- The last link but one of a robot arm: it swings in a fork and carries the tool's rotary drive.
- Datum: where the swing axis Y and the tool axis X cross.
- Fork: cheeks at Y ±50, which end 68 mm above, below and in front of the Y axis; back wall 78 mm behind it, falling away to 148 mm at its top and bottom edges; swing ±115°.
- Swing reducer's output: 60 mm disc ending at Y +45, eight M6 threads on a 42 mm circle. No room for a screwdriver from its side.
- Opposite journal: 62 mm pilot, 83 mm flange seating at Y −48, six M4 on 75 mm.
- Tool reducer: seats at X 116, 84 mm pilot 28 mm deep, 116 mm flange, twelve M4 on 104 mm.
- Gear shaft's housing: seats at X 78, 44 mm pilot 16 mm deep, 66 mm flange, four M4 on 56 mm.
- Two bevel gears mesh at the centre in fluid grease.
- Zero positions: a gauge key enters 4 mm notches in the +Y cheek, straight below the Y axis, and in the tool flange's rim, 15° from −Z toward +Y. Each needs a matching notch here.
- Peak torques: 178 N m about Y, 98 N m about X.
- 300 a year; light.

Two crossed drives and a grease bath call for a hollow casting. It is sand cast in A356, heat treated to T6, parted through both axes, and machined from four sides.

A 132 mm barrel, 96 mm wide, leaves 2 mm to each cheek and 12 mm to the fork's back wall. Its round wall is 8 mm thick. A 126 mm nose carries the tool reducer's flange.

The swing reducer's screws can only be driven from inside. They go in through the journal's 62 mm bore, which clears heads on a 42 mm circle. The wall under them is 10 mm. With 12 kN in each screw and friction of 0.12, the joint holds 8 × 12,000 × 0.12 × 0.021 = 242 N m against 178.

A 24 mm hole through that wall is bored together with the journal's seat, and the seat on the far side is set from it, so both ends of the swing axis line up. Two M10 ports fill and vent the grease.

The part in build123d (millimetres):

```python
"""Wrist body."""

import math
from dataclasses import dataclass, replace
from functools import cache
from build123d import *

PITCH = {3: 0.5, 4: 0.7, 5: 0.8, 6: 1, 8: 1.25, 10: 1.5, 12: 1.75, 16: 2, 24: 1.5}
TAP_DRILL = {3: 2.5, 4: 3.3, 5: 4.2, 6: 5, 8: 6.8, 10: 8.5, 12: 10.2, 16: 14, 24: 22.5}
CLEARANCE = {3: 3.4, 4: 4.5, 5: 5.5, 6: 6.6, 8: 9, 10: 11, 12: 13.5, 16: 18}
COUNTERBORE = {3: 6.5, 4: 8, 5: 10, 6: 11, 8: 15, 10: 18, 12: 20, 16: 36}
LEAD_IN = 0.5
RING_ROOM = 1.6  # a 2 mm O-ring is squeezed to this
NOTCH = (4, 5, 6)  # zero notch: width, reach, depth; a gauge key enters both of a pair
WAYS = {"+X": (1, 0, 0), "-X": (-1, 0, 0), "+Y": (0, 1, 0), "-Y": (0, -1, 0), "+Z": (0, 0, 1), "-Z": (0, 0, -1)}


def facing(way, x=0, y=0, z=0):
    """The plane through a point that looks that way."""
    return Plane((x, y, z), x_dir=(0, 1, 0) if "X" in way else (1, 0, 0), z_dir=WAYS[way])


def mount(way, x=0, y=0, z=0, turn=0):
    """The place of a piece whose own Z looks that way."""
    return facing(way, x, y, z).location * Rot(0, 0, turn)


def polar(radius, angle):
    return radius * math.cos(math.radians(angle)), radius * math.sin(math.radians(angle))


def ring(circle, count, first=None):
    return tuple(polar(circle / 2, (180 / count if first is None else first) + k * 360 / count) for k in range(count))


CENTRE = ((0, 0),)


@dataclass(frozen=True, eq=False)
class Holes:
    """Plain holes that go into a face."""
    face: Plane
    points: tuple
    d: float
    length: float

    def at(self, place):
        return replace(self, face=Plane(place * self.face.location))

    def places(self, height=0):
        return [self.face.location * Pos(x, y, height) for x, y in self.points]

    def opposite(self, gap=0):
        """The same holes in the piece that lies on the face."""
        return replace(self, face=Plane(self.face.offset(gap).location * Rot(180, 0, 0)), points=tuple((x, -y) for x, y in self.points))


@dataclass(frozen=True, eq=False)
class Bolts(Holes):
    """Screws across a joint. The face looks toward their heads, which bear grip above it; through is the wall, if it is tapped right through."""
    grip: float = 0
    through: float = 0

    @property
    def thread(self):
        return self.through or math.ceil(self.length - self.grip + 1.5 * PITCH[self.d])

    @property
    def drilled(self):
        return self.through or math.ceil(self.thread + 2 * PITCH[self.d])


@dataclass(frozen=True, eq=False)
class Seat:
    """A stepped bore in a face: (diameter, depth), widest first."""
    face: Plane
    steps: tuple


@dataclass(frozen=True)
class Reducer:
    """A reducer with its own output bearing and seal: output face on z = 0, input toward +Z. The case starts at gap: (diameter, z where it ends)."""
    output: int
    bore: int
    gap: int
    case: tuple
    case_bolts: Bolts
    output_bolts: Bolts
    output_ring: int = 0  # the O-ring in its output face, round the screws


WRIST = 140
BEND_UNIT = Reducer(60, 19, 7, ((86, 23), (108, 31), (64, 36)), Bolts(facing("+Z", z=23), ring(97, 10), 4, 16, 8), Bolts(facing("-Z"), ring(42, 8), 6, 20, 10), 52)
TWIST_UNIT = Reducer(76, 19, 2, ((116, 14), (84, 42)), Bolts(facing("-Z", z=14), ring(104, 12, 0), 4, 20, 12), Bolts(facing("-Z"), ring(64, 8), 5, 12, 4))
GREASE_PORT = Bolts(facing("+Z"), CENTRE, 10, 8)
BEND_FACE = 45
WRIST_BARREL, WRIST_HALF, WRIST_NOSE, NOSE_END = 132, 48, 126, 116
TWIST_PLACE = mount("-X", WRIST - 10)
WRIST_OUTPUT = mount("+Y", 0, BEND_FACE)
WRIST_SEATS = [
    Seat(facing("+Y", 0, WRIST_HALF), ((BEND_UNIT.output, 3),)), Seat(facing("-Y", 0, -WRIST_HALF), ((67.6, RING_ROOM), (62, 15))),
    Seat(facing("+X", NOSE_END), ((84, 29), (68, 38), (44, 54)))]
GAUGE_BORE = Holes(facing("-Y", 0, 34), CENTRE, 24, BEND_FACE - 34)  # bored with the journal's seat; the swing reducer's seat is set from it
WRIST_PORTS = replace(GREASE_PORT, face=facing("-Z", z=2 - WRIST_BARREL / 2), points=((0, 18), (0, -18)), through=7)  # fill and vent: the mitres dip in fluid grease
WRIST_NOTCHES = [mount("+Y", 0, WRIST_HALF, -WRIST_BARREL / 2, 90), Rot(15, 0, 0) * mount("+X", NOSE_END, 0, -WRIST_NOSE / 2, -90)]  # swing axis, tool axis
TRUNNION_PLACE = mount("-Y", 0, -32)
TRUNNION_BOLTS = Bolts(facing("+Z", z=16), ring(75, 6), 4, 16, 7)
PINION_HOUSING_PLACE = mount("-X", 82)
PINION_BOLTS = Bolts(facing("-Z", z=4), ring(56, 4), 4, 12, 4)
CUT = Mode.SUBTRACT


def outline(plane, points):
    """A closed outline through (x, y) or (x, y, corner radius)."""
    turning = sum(a[0] * b[1] - a[1] * b[0] for a, b in zip(points, [*points[1:], points[0]]))
    with BuildSketch(plane) as sketch:
        Polygon(*[p[:2] for p in (points if turning > 0 else points[::-1])], align=None)
        for x, y, radius in (p for p in points if len(p) > 2):
            fillet(sketch.vertices().sort_by_distance((x, y, 0))[0], radius)
    return sketch.sketch


def slot(plane, length, width):
    with BuildSketch(plane) as sketch:
        SlotOverall(length, width)
    return sketch.sketch


def disc(plane, d):
    with BuildSketch(plane) as sketch:
        Circle(d / 2)
    return sketch.sketch


def rod(d, z0, z1, plane=Plane.XY, mode=Mode.ADD):
    extrude(disc(plane.offset(z0), d), z1 - z0, mode=mode)


def spin(points, plane=Plane.XY, mode=Mode.ADD):
    """Revolves (radius, height) about the plane's normal."""
    revolve(outline(Plane(plane.origin, plane.x_dir, -plane.y_dir), points), Axis(plane.origin, plane.z_dir), mode=mode)


def bore(*seats):
    for seat in seats:
        points, top = [(0, 0)], 0
        for d, depth in seat.steps:
            points += [(d / 2 + LEAD_IN, -top), (d / 2, -top - LEAD_IN), (d / 2, -depth)]
            top = depth
        spin(points + [(0, -top)], seat.face, CUT)


def sink(holes, profile):
    with BuildPart(mode=Mode.PRIVATE) as tool:
        spin([(0, profile[0][1]), *profile, (0, profile[-1][1])])
    with Locations(*holes.places()):
        add(tool.part, mode=CUT)


def drill(*patterns):
    for holes in patterns:
        sink(holes, [(holes.d / 2, 0), (holes.d / 2, -holes.length)])


def tap(*patterns):
    for b in patterns:
        core = [] if b.through else [(TAP_DRILL[b.d] / 2, -b.thread), (TAP_DRILL[b.d] / 2, -b.drilled)]
        sink(b, [(b.d / 2, 0), (b.d / 2, -b.thread), *core])


def clear(bolts, sunk=0, across=None):
    """Clearance holes, with a counterbore or spot face that rises sunk above the heads' seat."""
    hole, head = CLEARANCE[bolts.d] / 2, (across or COUNTERBORE[bolts.d]) / 2
    sink(bolts, [(hole, 0), (hole, bolts.grip), *([(head, bolts.grip), (head, bolts.grip + sunk)] if sunk else [])])


def spot_face(holes, d, height):
    sink(holes, [(d / 2, 0), (d / 2, height)])


def notch(*places):
    """Zero notches in a rim; each place's X points out of it."""
    for place in places:
        extrude(slot(Plane(place), 2 * NOTCH[1], NOTCH[0]), -NOTCH[2], mode=CUT)


@cache
def wrist_skin():
    with BuildPart() as skin:
        rod(WRIST_BARREL, -WRIST_HALF, WRIST_HALF, Plane.XZ)
        fillet(skin.edges().filter_by(GeomType.CIRCLE), 2)
        spin([(0, 20), (45, 20), (45, 75, 6), (WRIST_NOSE / 2, 99, 6), (WRIST_NOSE / 2, NOSE_END), (0, NOSE_END)], Plane.YZ)
    return skin.part


@cache
def wrist_room():
    with BuildPart() as room:
        spin([(0, -33), (WRIST_BARREL / 2 - 8, -33, 5), (WRIST_BARREL / 2 - 8, 34, 5), (0, 34)], facing("+Y"))
        spin([(0, 30), (30, 30), (32, 62, 4), (0, 62)], Plane.YZ)
    return room.part


with BuildPart() as piece:
    add(wrist_skin())
    add(wrist_room(), mode=CUT)
    bore(*WRIST_SEATS)
    clear(BEND_UNIT.output_bolts.at(WRIST_OUTPUT), 2)
    spot_face(WRIST_PORTS, 16, 2)
    tap(TRUNNION_BOLTS.at(TRUNNION_PLACE), TWIST_UNIT.case_bolts.at(TWIST_PLACE), PINION_BOLTS.at(PINION_HOUSING_PLACE), WRIST_PORTS)
    drill(GAUGE_BORE)
    notch(*WRIST_NOTCHES)

result = piece.part
```
